The sensors and wiring of a positioning stage lie open on top of its frame and need a lid that users can't easily damage.

Datum: centre of the stage, on the lid's seat; z up.

1. The frame is 100 mm square. Its corners stand 1.5 mm above the seat. Each corner's inner wall starts 25 mm from the edges' middles, runs 5 mm inward and then crosses at 45°.
2. M2 threads: at x ±47.5, y ±17; at y −47.5, x ±17; at y 47.5, x −19 and −9.
3. A platform 24 mm square rises through the middle to z 3.5 and travels 25 µm along x and y. It must never be touched, and no finger may reach the wiring.
4. Loads may overhang the platform, so nothing stands above the corners.
5. The lid is earthed through its screws.

Annual quantity: 200.

A flat lid with no bends suits laser cutting, which needs no tool at 200 a year. It is 5052-H32 sheet, 1.5 mm thick, so it ends level with the frame's corners. The same thickness lets a countersunk M2 head, 1.2 mm high, lie flush.

The outline runs out to the frame's sides and follows the corner walls 0.3 mm away, about what a laser-cut edge needs. The window is 25.5 mm square. That leaves 0.75 mm round the platform, far more than its travel and too narrow for a finger.

The eight screw holes are 2.4 mm, for a little play. Their countersinks are 4.4 mm wide and 1 mm deep, which leaves 0.5 mm of straight hole underneath. The sheet is anodised against scratches, but the countersinks stay bare, so that the screws earth it.

The model, in FreeCAD:

```python
"""Top cover."""

import math

import FreeCAD as App
import Part
from FreeCAD import Vector

SIDE = 100
HALF = SIDE / 2
RIM = 5                                   # the frame's wall under the cover's edge
LAND, LAND_R = 25, 2                      # the frame's raised corners, or lands: length along an edge, radius
COVER_T, SEAM = 1.5, 0.3                  # the seam is as wide as a laser-cut edge needs
WINDOW = 25.5
SCREW_LINE, SCREW_OFF = HALF - RIM / 2, 17
REAR_SCREWS_X = (-19, -9)
M2_CLEAR = 2.4
M2_SINK = 4.4
DRIVE_SIDES = (180, 270)


def turned(points, angle):
    c, s = round(math.cos(math.radians(angle))), round(math.sin(math.radians(angle)))
    return [(x * c - y * s, x * s + y * c, *rest) for x, y, *rest in points]


def on_sides(points, sides):
    return [p for angle in sides for p in turned(points, angle)]


def fourfold(points):
    return on_sides(points, (0, 90, 180, 270))


def land_edge(gap):
    """The way round one corner land, a gap away from it."""
    near, far = HALF - LAND - gap, HALF - RIM - gap * math.tan(math.radians(22.5))
    return [(HALF, near, 0), (far, near, LAND_R + gap), (near, far, LAND_R + gap), (near, HALF, 0)]


COVER_OUTLINE = fourfold(land_edge(SEAM))
SIDE_SCREWS = [(SCREW_LINE, -SCREW_OFF), (SCREW_LINE, SCREW_OFF)]
TOP_SCREWS = on_sides(SIDE_SCREWS, (0, *DRIVE_SIDES)) + [(x, SCREW_LINE) for x in REAR_SCREWS_X]


def plate(corners, thickness):
    points = [Vector(x, y, 0) for x, y, r in corners]
    shape = Part.Face(Part.makePolygon(points + points[:1])).extrude(Vector(0, 0, thickness))
    for x, y, r in corners:
        if r:
            middle = Vector(x, y, thickness / 2)
            edges = [e for e in shape.Edges if e.CenterOfMass.distanceToPoint(middle) < 1e-4]
            shape = shape.makeFillet(r, edges)
    return shape


def countersunk(depth):
    """For an ISO 7046 M2 screw."""
    mouth = (M2_SINK - M2_CLEAR) / 2
    shank = Part.makeCylinder(M2_CLEAR / 2, depth - mouth, Vector(0, 0, -depth))
    sink = Part.makeCone(M2_CLEAR / 2, M2_SINK / 2, mouth, Vector(0, 0, -mouth))
    return shank.fuse(sink)


cover = plate(COVER_OUTLINE, COVER_T)
cover = cover.cut(Part.makeBox(WINDOW, WINDOW, COVER_T, Vector(-WINDOW / 2, -WINDOW / 2, 0)))
for x, y in TOP_SCREWS:
    cover = cover.cut(countersunk(COVER_T).translated(Vector(x, y, COVER_T)))

result = cover
Part.show(result)
```
